- Strengthens the foot of a tubular side rail on a rescue carrier, where a cross bolt holds it between two brackets.
- Tube: 25 mm outside, 2 mm wall, square end. Datum: that end.
- Bolt: M8, straight across the tube, 23 mm from the end, tightened fully by crews with ordinary spanners.
- Load: lashing straps. Take the whole payload's 1,500 N on one foot, at the bolt.
- Nothing may stick out of the tube's end, which rests on a plate.
- Outdoors, wet and muddy.
- Six feet on each carrier, so 180 a year.

A bolt through a bare tube squeezes it oval and then works loose. A solid core lets the bolt be pulled tight. It also spreads the straps' pull: 1,500 N bears on 8 × 20.8 mm of plug at about 9 MPa, where two 2 mm walls alone would see 47 MPa.

The tube's bore is 21 mm, so the plug is turned to 20.8 mm and slides in by hand before it is welded. S235 suits both the weld and the load. It rusts in the wet, so plug and tube are painted together after welding, before the foot is bolted on.

It is 36 mm long. It starts flush with the tube's end and goes 13 mm past the bolt's centre, which leaves 8.5 mm of metal above the 9 mm cross hole. The 1 mm chamfers at both ends help it into the tube and leave room for the weld at the foot.

The part in build123d (millimetres):

```python
"""Rail plug."""

from build123d import *

CLEAR = {2: 2.4, 3: 3.4, 4: 4.5, 5: 5.5, 6: 6.6, 8: 9, 10: 11, 12: 13}
FOOT_BOLT_H = 23
RAIL_PLUG = (20.8, 36)  # keeps the bolt from crushing the tube
ON_FLOOR = (Align.CENTER, Align.CENTER, Align.MIN)


def along(at, way):
    """z along the y axis, straight across the tube."""
    return Plane(at, (1, 0, 0), (0, way, 0)).location


d, length = RAIL_PLUG
with BuildPart() as plug:
    Cylinder(d / 2, length, align=ON_FLOOR)
    chamfer(plug.edges().filter_by(GeomType.CIRCLE), 1)
    with Locations(along((0, 0, FOOT_BOLT_H), 1)):
        Hole(CLEAR[8] / 2)

result = plug.part
```
